For service, a pawl must lock the rope drum of a small hoist, and this toothed wheel gives it something to hold. The wheel is fixed to the drum's end face, 100 mm in diameter, which has four M8 threads on an 80 mm circle; a 30 mm shaft passes through the middle. The pawl is 12 mm thick, and the radial face of its tip reaches from 59 to 76 mm from the axis. The rope winds at 78 mm radius, and the load may sink no more than 40 mm before it is held. In the worst case one wheel holds 168 N m. It is meant to lock at rest, once a brake has stopped the drum. The drum's rim, 184 mm across, limits the diameter. Fifty wheels cover a year.

Forty millimetres of rope at 78 mm radius is 29 degrees, so at least 13 teeth are needed. I take 14: the load then sinks at most 35 mm.

The teeth run from 58 to 70 mm radius, so the pawl bears on them over about 10 mm. One flank is radial to take the push; the other slopes, so the pawl rides over it when the drum lifts.

At a mean radius of 65 mm, 168 N m becomes 2.6 kN. On 10 x 12 mm of contact that is 22 MPa, which S355 bears without hardening. The wheel is 15 mm thick, so the 12 mm pawl may sit slightly off centre.

A wheel meant to lock at rest needs no cut gear teeth, so it is laser-cut in one pass and zinc-plated. Four 9 mm holes take M8 screws. The torque loads each with 1.05 kN, and the pawl's push of 2.6 kN adds 0.65 kN, so the screw nearest the pawl carries about 1.7 kN, which an M8 bears easily. The 30.4 mm bore only clears the shaft, since the drum carries the torque.

The model, in build123d:

```python
"""Ratchet wheel."""

from build123d import *

SHAFT_D = 30
RATCHET_D, RATCHET_T, RATCHET_TEETH, RATCHET_DEPTH, RATCHET_PHASE = 140, 15, 14, 12, 49
DRUM_BOLTS = 80
CLEARANCE = {3: 3.4, 4: 4.5, 5: 5.5, 6: 6.6, 8: 9, 10: 11, 12: 13.5, 14: 15.5, 16: 17.5, 20: 22}
TURN_TO = {"x": (0, 90, 0), "y": (90, 0, 0), "z": (0, 0, 0)}


def holes(d, axis, points, length=600, mode=Mode.SUBTRACT):
    """Round holes along an axis, each centred on its point."""
    with Locations(*points):
        Cylinder(d / 2, length, rotation=TURN_TO[axis], mode=mode)


def on_circle(d, count, start=0, z=0):
    return [Vector(d / 2, 0, z).rotate(Axis.Z, start + 360 * k / count) for k in range(count)]


def outline(plane, points, r=0):
    """A polygon, its corners rounded by r."""
    turning = sum(a[0] * b[1] - a[1] * b[0] for a, b in zip(points, [*points[1:], points[0]]))
    with BuildSketch(plane) as face:
        Polygon(*(points if turning > 0 else points[::-1]), align=None)
        if r:
            fillet(face.vertices(), r)
    return face.sketch


step = 360 / RATCHET_TEETH
teeth = [Vector(r, 0).rotate(Axis.Z, RATCHET_PHASE + k * step - lead) for k in range(RATCHET_TEETH) for r, lead in ((RATCHET_D / 2, 1.5), (RATCHET_D / 2, 0), (RATCHET_D / 2 - RATCHET_DEPTH, 0))]
with BuildPart() as wheel:
    extrude(outline(Plane.YZ, [(p.X, p.Y) for p in teeth]), amount=RATCHET_T / 2, both=True)
    holes(SHAFT_D + 0.4, "x", [(0, 0, 0)])
    holes(CLEARANCE[8], "x", [(0, p.X, p.Y) for p in on_circle(DRUM_BOLTS, 4, 45)])

result = wheel.part
```
